A camera swings between the two plates of a sewer robot's arm. On one side it needs a pivot that is also the fixed point against which its own small motor turns it.

Measure inward from the arm plate's inner face. The plate is 7 mm thick, and an M6 × 14 bolt with a 0.7 mm washer comes through it. The camera body's outer wall is at 13 mm and has a 12 mm bore that opens into its dry inside at 21 mm. An O-ring, 9 × 1.5, must seal that bore while the camera turns. The motor's 4 mm shaft ends in a tang, 2.5 mm thick, that reaches out to 16 mm.

Torque is 0.15 N m, 0.3 at the peak. The camera weighs about 0.4 kg and swings 200° at 36° a second, in sewage. 60 a year.

The pin stands still, and camera and motor turn about it. The loads are tiny, so sealing and corrosion decide. Stainless 303 turns easily, but its sulphur lets it pit in sewage, first in the crevice at the O-ring. So the bar is 316L. It turns more slowly, which matters little at 60 a year, and a stainless bolt seizes in it more easily, so the M6 thread gets anti-seize paste.

A 22 mm collar, 12.9 mm long, bridges the gap from plate to camera and leaves 0.1 mm so that the camera turns freely. It is tapped M6, 8 mm deep, for the 6.3 mm of bolt that reaches in. Its wide face is clamped against the plate and holds the torque.

The journal is 11.96 mm in the 12 mm bore and ends at 20.5 mm, just short of the camera's room. Its O-ring groove is 1.3 mm deep, which squeezes the ring by 13%. A static groove would squeeze it harder and load the small motor with friction.

In the end face is a milled slot, 6.4 × 2.6 mm and 5 deep, for the motor's tang. It is longer than the shaft is thick, so motor and pin may be out of line along it. Across it the tang has only 0.05 mm on each side, and as the camera swings, any offset of the motor comes to lie that way too. So the motor's shaft must sit within 0.05 mm of the bore's axis, or the slot pushes it sideways. This is asked of the camera body's designer: the motor's two M2 screws need flat seats, sunk below the outer wall, and 2.4 mm holes, which let the motor shift by 0.2 mm each way. A close-fitting sleeve in the bore then centres the shaft while the screws are tightened. Countersunk heads would pull it off centre again. These holes too lead from the sewage into the dry inside, so sealant must fill them around the screws and lie under the heads. Between slot and groove 1.5 mm of metal remains.

The model, in CadQuery:

```python
"""Drive trunnion, of stainless 316L. Holds the swivel motor's shaft still.."""

import cadquery as cq

PITCH = {2: 0.4, 3: 0.5, 4: 0.7, 5: 0.8, 6: 1, 8: 1.25, 10: 1.5, 14: 2}
LEAD = 0.5  # lead-in chamfer
PLAY = 0.04  # off the shaft of a pilot or plain bearing
GROOVE = {1.5: (1.2, 2), 2: (1.6, 2.5), 2.5: (2, 3.2)}  # O-ring cord: depth and width of its groove, which squeezes it by 20%
TURNING_DEPTH = 0.87  # of the cord: 13% where it turns
PLATE_Y = 50
CAMERA_Y = 37
CAMERA_ROOM = (26, 58, -14)
JOURNAL_D = 12


def o_groove(d, z, cord):
    """The ring to cut from a shaft of d for an O-ring that turns, centred on z."""
    width = GROOVE[cord][1]
    root = round(d) - 2 * round(TURNING_DEPTH * cord, 2)
    return cq.Workplane("XY", origin=(0, 0, z - width / 2)).circle(d / 2 + 1).circle(root / 2).extrude(width)


def tapped(d, depth):
    """A blind thread, with three pitches of core hole below it."""
    pitch = PITCH[d]
    core = round(d - pitch + 0.001, 1)
    thread = cq.Workplane("XY").circle(d / 2).extrude(depth)
    return thread.union(cq.Workplane("XY").circle(core / 2).extrude(depth + 3 * pitch))


def trunnion():
    """z runs inward from the arm plate."""
    hub, end, d = PLATE_Y - CAMERA_Y - 0.1, PLATE_Y - CAMERA_ROOM[1] / 2 - 0.5, JOURNAL_D - PLAY
    journal = (
        cq.Workplane("XY", origin=(0, 0, hub))
        .circle(d / 2)
        .extrude(end - hub)
        .faces(">Z")
        .edges()
        .chamfer(LEAD)
        .cut(o_groove(d, hub + 3.5, 1.5))
    )
    body = cq.Workplane("XY").circle(22 / 2).extrude(hub).edges("%CIRCLE").chamfer(LEAD).union(journal)
    return body, end


pin, end = trunnion()
pin = pin.cut(tapped(6, 8))

# for the motor's tang, whose shaft is to sit within 0.05 of the bore's axis
slot = (
    cq.Workplane("XY", origin=(0, 0, end - 5))
    .rect(6.4, 2.6)
    .extrude(5)
    .edges("|Z")
    .fillet(1.25)
)
pin = pin.cut(slot)

result = pin
```
